At the drive end of a taller belt stage, a block has to join rail, pulley and a motor that lies at its side. Dimensions run from the middle of the rail face at bench level, x outwards.

The pulley's axis is horizontal, at x 27, z 21.3. The pulley is 27.5 mm across its teeth and enters from the side opposite the motor, with its bearing on. A 28 x 8 mm bearing carries its far end from y 20 to 28; a DIN 472 circlip keeps it in. The motor's mounting plate, at y -30.7, has a 28 mm spigot and four M4 screws at (8, 16) mm from the axis, turned in quarter steps. The motor's own four M3 bolts, on a 31 mm square, can only be driven from the far side.

A 12 mm wide toothed belt passes at z 5.8 to 9.6 and z 33 to 36.8. The rail takes M4 screws at y ±10.8, z 8 and y ±15.5, z 19, with 2 mm dowels at y ±9, z 2.3. Two bumpers, 9 x 3 x 3 mm, sit at y ±22.5, z 31.9. A cover with two M3 screws closes the outer end. The belt pulls with 80 N. Height limit 60 mm; 400 a year.

Bearing and motor must share one axis, so both sit in a single 28 mm bore cut right across the block. The bearing lies at one end with its circlip groove outside it, and the motor plate's spigot enters the other. The 27.5 mm pulley passes through the same bore.

The block is milled from 2 inch bar of 6061-T6, which gives its height of 50.8 mm, and anodised. It is 48.5 long and 61.4 mm wide. A cavity 39 mm wide, open at the cover's end, leaves side walls of 11.2 mm: enough for the 8 mm bearing and its circlip. The wall at the rail is 4.5 mm thick, with two windows 14.6 mm wide for the 12 mm belt.

Four 6 mm holes run through both sides on the 31 mm square. The motor's bolts and their driver go in through these. The top edge at the rail has a 6 mm bevel, and the lower corners have steps 3 mm deep.

The model, in CadQuery:

```python
"""Tall drive block."""

import cadquery as cq

LIFT = 16  # the bumpers sit this much higher than BUMPER_Z
PITCH = {3: 0.5, 4: 0.7, 5: 0.8, 6: 1.0}
TAP_DRILL = {3: 2.5, 4: 3.3, 5: 4.2, 6: 5.0}
CLEAR = {3: 3.4, 4: 4.5, 6: 6.6}
HEAD_ROOM = 6  # for an M3 cap screw's head
DRILL_POINT = 0.3  # height of a drill's point over its diameter
LEAD_IN = 0.4
DOWEL_D = 2
DOWEL_OUT = 3
DOWELS = [(-9, 2.3), (9, 2.3)]
FLOOR_T = 4.5
RETURN_W, RETURN_H = 14.6, 7  # passage of the tall belt's lower run
TALL_RAIL_SCREWS = [(-10.8, 8), (10.8, 8), (-15.5, 19), (15.5, 19)]
COVER_T = 2.5
WALL_T = 6
SEAM = 0.5
COVER_THREAD = 4.5
BUMPER_L, BUMPER_W, BUMPER_T, BUMPER_OUT, BUMPER_Y, BUMPER_Z = 9, 3, 3, 1, 22.5, 15.9
WINDOW_R = 2.5
TALL_W, TALL_H, TALL_L = 61.4, 50.8, 51 - COVER_T
TALL_AXIS_X, TALL_AXIS_Z = 27, 21.3
TALL_COVER_INSET = 4.5
TALL_COVER_SCREWS = [(TALL_COVER_INSET - TALL_W / 2, TALL_H - TALL_COVER_INSET), (TALL_W / 2 - TALL_COVER_INSET, TALL_COVER_INSET)]
TALL_CAVITY_W, TALL_ROOF_T, TALL_WALL_T, TALL_CAVITY_R = 39, 3.5, 4.5, 6.5
TALL_WINDOWS_Z = [(FLOOR_T, FLOOR_T + RETURN_H), (31.5, 40.5)]
TALL_BEVEL, CORNER_STEP = 6, (3, 10, 15)
SIDE_SCREWS, SIDE_THREAD = [(-8, -16), (16, -8), (8, 16), (-16, 8)], 7.8
BIG_BEARING = (12, 28, 8)
BIG_BEARING_Y = 20
CLIP_D = 29.4
CLIP_GROOVE_W = 1.3
END_PLAY = 0.1
MOTOR_HOLES = 31


def turned(profile):
    """A solid turned about z from its (radius, z) profile."""
    return cq.Workplane("XZ").polyline(profile).close().revolve(360, (0, 0, 0), (0, 1, 0)).val()


def drilled(d, depth):
    return turned([(0, 0), (d / 2, 0), (d / 2, -depth), (0, -depth - DRILL_POINT * d)])


def drill_depth(size, thread):
    return thread + 1.6 * PITCH[size]


def tapped(size, thread):
    d, depth = TAP_DRILL[size], drill_depth(size, thread)
    return turned([
        (0, 0),
        (size / 2, 0),
        (size / 2, -thread),
        (d / 2, -thread),
        (d / 2, -depth),
        (0, -depth - DRILL_POINT * d),
    ])


def window(width, height, radius=WINDOW_R):
    return cq.Sketch().rect(width, height).vertices().fillet(radius)


BLOCK_DOWEL_DEPTH = DOWEL_OUT + 1
CLIP_Y = BIG_BEARING_Y + BIG_BEARING[2] + END_PLAY


def side_plane(side):
    """The plane of a tall block's side, centred on the pulley's axis, as seen from that side."""
    return cq.Workplane(cq.Plane(
        origin=(TALL_AXIS_X, side * TALL_W / 2, TALL_AXIS_Z),
        xDir=(-side, 0, 0),
        normal=(0, side, 0),
    ))


rail = cq.Workplane(cq.Plane(origin=(0, 0, 0), xDir=(0, -1, 0), normal=(-1, 0, 0)))
cover = cq.Workplane("YZ", origin=(TALL_L, 0, 0))

block = (
    cq.Workplane("XY")
    .box(TALL_L, TALL_W, TALL_H, centered=(False, True, False))
    .faces(">X").edges().chamfer(SEAM)
    .edges("<X and >Z").chamfer(TALL_BEVEL)
)

# It is hollowed from the cover's end, and the pulley goes in through the bearing bore.
block = (
    block.copyWorkplane(cover)
    .pushPoints([(0, TALL_H / 2)])
    .placeSketch(window(TALL_CAVITY_W, TALL_H - 2 * TALL_ROOF_T, TALL_CAVITY_R))
    .cutBlind(-(TALL_L - TALL_WALL_T))
)
for bottom, top in TALL_WINDOWS_Z:
    block = (
        block.copyWorkplane(rail)
        .pushPoints([(0, (bottom + top) / 2)])
        .placeSketch(window(RETURN_W, top - bottom))
        .cutBlind(-WALL_T)
    )

# Screw holes, dowel holes and bumper pockets in the face that meets the rail
dowel_hole = drilled(DOWEL_D, BLOCK_DOWEL_DEPTH)
block = (
    block.copyWorkplane(rail)
    .pushPoints(TALL_RAIL_SCREWS)
    .hole(CLEAR[4], WALL_T)
    .copyWorkplane(rail)
    .pushPoints(DOWELS)
    .cutEach(lambda loc: dowel_hole.moved(loc), True)
    .copyWorkplane(rail)
    .pushPoints([(-BUMPER_Y, BUMPER_Z + LIFT), (BUMPER_Y, BUMPER_Z + LIFT)])
    .slot2D(BUMPER_L, BUMPER_W)
    .cutBlind(-(BUMPER_T - BUMPER_OUT))
)

side_hole = tapped(4, SIDE_THREAD)
for side in (-1, 1):
    block = (
        block.copyWorkplane(side_plane(side))
        .cskHole(BIG_BEARING[1], BIG_BEARING[1] + 2 * LEAD_IN, 90, depth=TALL_W / 2)
        .copyWorkplane(side_plane(side))
        .pushPoints(SIDE_SCREWS)
        .cutEach(lambda loc: side_hole.moved(loc), True)
    )

clip_groove = (
    cq.Workplane("XZ", origin=(TALL_AXIS_X, CLIP_Y, TALL_AXIS_Z))
    .circle(CLIP_D / 2)
    .extrude(-CLIP_GROOVE_W)
)
block = block.cut(clip_groove)

cover_hole = tapped(3, COVER_THREAD)
block = (
    block.copyWorkplane(cover)
    .pushPoints(TALL_COVER_SCREWS)
    .cutEach(lambda loc: cover_hole.moved(loc), True)
)

# Steps in the lower corners, beside the rail
block = (
    block.copyWorkplane(rail)
    .pushPoints([(-TALL_W / 2, 0), (TALL_W / 2, 0)])
    .placeSketch(window(2 * CORNER_STEP[1], 2 * CORNER_STEP[2]))
    .cutBlind(-CORNER_STEP[0])
)

# The motor's bolts and their driver pass right through the block, with the cover off and the belt out or slack.
block = (
    block.copyWorkplane(side_plane(1))
    .rarray(MOTOR_HOLES, MOTOR_HOLES, 2, 2)
    .hole(HEAD_ROOM, TALL_W)
)

result = block
```
